Here is a small ring for the inside of a magnetic-fluid shaft seal. It sits between two ring magnets, each 31 mm outside, 25 inside and 3 thick, that push like pole against like. It gathers the flux of both and leads it inward to a 22 mm shaft. Fluid fills the gap there and holds back part of 1 bar; several separate fluid rings hold better than one.

The shaft can run out by 0.062 mm, and the gap should be little more. The stack is glued up on a mandrel that fits your bore. Round it is a 34 mm bore in magnetic steel, and any flux that leaks out to that is lost. Other rings centre the stack in it.

It works at up to 80 °C, near etch gas. Each robot's seal has three, so 450 a year.

Flux should go in to the shaft and not out to the housing. So the ring ends at 31 mm, flush with its magnets, and keeps 1.5 mm of air to the magnetic bore. Against that, the gap at the shaft is only 0.07 mm: the bore is 22.14, just over the run-out.

The ring is 3 mm thick. A groove 1.5 mm wide and 1 deep in the middle of the bore leaves two tips of 0.75 mm, and each holds its own ring of fluid.

430 is magnetic and stainless, which suits both the flux and the gas. The ring is turned, grooved and parted from hollow bar, then faced to length, as its thickness adds to the stack's. The bore is the one close fit, since it locates the ring on the gluing mandrel. The outside touches nothing, so nothing needs grinding.

The model, in CadQuery:

```python
"""Inner middle pole."""

import cadquery as cq

NIP = 0.3  # chamfer on the outer edges
INNER_SEAL_LAND, INNER_SEAL_OD = 22, 34  # the shaft, and the magnetic bore round the stack
POLE_MID_T = 3
POLE_GAP = 0.07
POLE_GROOVE = (1.5, 1)
SHUNT_GAP = 1.5  # air between the ring's outside and the magnetic bore
INNER_POLE_D = INNER_SEAL_OD - 2 * SHUNT_GAP

d = INNER_POLE_D
thickness = POLE_MID_T

bore, (width, depth) = INNER_SEAL_LAND + 2 * POLE_GAP, POLE_GROOVE
groove = (
    cq.Workplane("XY", origin=(0, 0, (thickness - width) / 2))
    .circle(bore / 2 + depth)
    .extrude(width)
)
ring = (
    cq.Workplane("XY")
    .circle(d / 2)
    .circle(bore / 2)
    .extrude(thickness)
    .edges("%CIRCLE")
    .edges(cq.selectors.RadiusNthSelector(-1))
    .chamfer(NIP)
    .cut(groove)
)

result = ring
```
